- Joins a heater lead to a supply wire in one pole of a terminal, at 1.4 A, with about 9 A for seconds at switching on.
- Datum: the axis of a release button, y along the wires, heights from the bar's underside.
- The lead's ferrule comes from −y along the lowest level and stops at y 4. The supply wire, up to 2.5 mm², comes from +y one level higher and stops at y −4.
- Each wire is held by a leaf spring: 8.6 high over the lead, 10.6 high over the supply wire. They press with up to about 9 and 13 N, and the plastic round them must not carry that force.
- The button's blade, 1.2 x 4.4, passes through the lower levels to the upper spring.
- Chamber: 7.4 wide, 19.1 long at its mouth, from y −7.8 to 11.3. At the bar's floor it is 6.9 wide and free only from y −4.1 to 4.9, between the blocks of the wire entries.
- Two ribs of the chamber, 1.2 wide, stand in line with the blade and keep the wires in their lanes: one reaches in from the −y block to y −2.85 and is 3.3 high, the other from the +y block to y 2.85 and is 11.8 high.
- 40,000 a year.

If plastic held the springs, it would creep and the contacts would slacken. So the bar wraps round both springs: one strip folded to an S, with floor, shelf and roof. The lead's spring sits between floor and shelf, the supply's between shelf and roof, and each presses on brass at both ends.

The two upright webs have their inner faces at y 4 and y −4, so they also stop the wires.

Brass strip, 6.7 x 0.8 mm, is cropped, folded with 0.7 mm inner radii and tin plated. One width of strip suits a multi-slide. A 1.4 mm slot through the floor, the first web and part of the shelf lets the blade and the ribs pass with at least 0.1 mm on each side. The lead lies on one side of the slot, where the section is 2.65 x 0.8 = 2.1 mm², so 1.4 A is only 0.66 A/mm².

The model, in build123d:

```python
"""Current bar. Takes the whole force of both springs, and its webs stop the wires.

Here x runs along the wires, as y does in the brief, and x = 0 is the brief's y -4. z = 0 is the bar's underside.
"""

from math import cos, radians, sin
from build123d import *

PLAY = 0.2
BACK_L = 21.5
TERM_END = 1.2
POLE_L = BACK_L - 2 * TERM_END
BLADE_T = 1.2
BLADE_L = 4.4
STRIP_W, SLOT_W, BAR_T, BAR_R, STOP_Y = 6.7, BLADE_T + PLAY, 0.8, 0.7, 4
LEAF_T, LEAF_R, LEAF_ANGLE, TIP_ANGLE, TIP_L = 0.4, 1.6, 32, 55, 1.2
TWIN_LEG = 6.5
SINGLE_BACK = 12.4
SINGLE_LEG = 10.3
BOW_R, HEEL_Y = LEAF_R + LEAF_T, STOP_Y - BAR_R
KNEE_H = TIP_L * sin(radians(TIP_ANGLE)) + LEAF_R * (cos(radians(LEAF_ANGLE)) - cos(radians(TIP_ANGLE)))
TWIN_H, SINGLE_H = (BOW_R * (1 + cos(radians(LEAF_ANGLE))) + leg * sin(radians(LEAF_ANGLE)) + KNEE_H for leg in (TWIN_LEG, SINGLE_LEG))
SLOT_L = HEEL_Y + BLADE_L / 2 + PLAY
BAR_RUNS = [(STOP_Y + HEEL_Y, 90), (TWIN_H - 2 * BAR_R, 90), (2 * HEEL_Y, -90), (SINGLE_H - 2 * BAR_R, -90), (SINGLE_BACK, 0)]


def bent_strip(runs, thickness, radius):
    """A strip that starts along x, on z = 0. runs: each straight length, and the bend after it."""
    with BuildPart(mode=Mode.PRIVATE) as strip:
        with BuildSketch(Plane.XZ):
            with BuildLine():
                at, way = Vector(0, thickness / 2), Vector(1, 0)
                for length, bend in runs:
                    line = Line(at, at + way * length)
                    if bend:
                        arc = JernArc(line @ 1, way, radius + thickness / 2, bend)
                        at, way = arc @ 1, arc % 1
            trace(line_width=thickness)
        extrude(amount=STRIP_W / 2, both=True)
    return strip.part


with BuildPart() as bar:
    add(bent_strip(BAR_RUNS, BAR_T, BAR_R))
    for x, height in ((0, BAR_T), (STOP_Y + HEEL_Y - SLOT_L, TWIN_H + 2 * BAR_T)):  # slot for blade and ribs
        with Locations((x, 0)):
            Box(POLE_L, SLOT_W, height, align=(Align.MIN, Align.CENTER, Align.MIN), mode=Mode.SUBTRACT)

result = bar.part
```
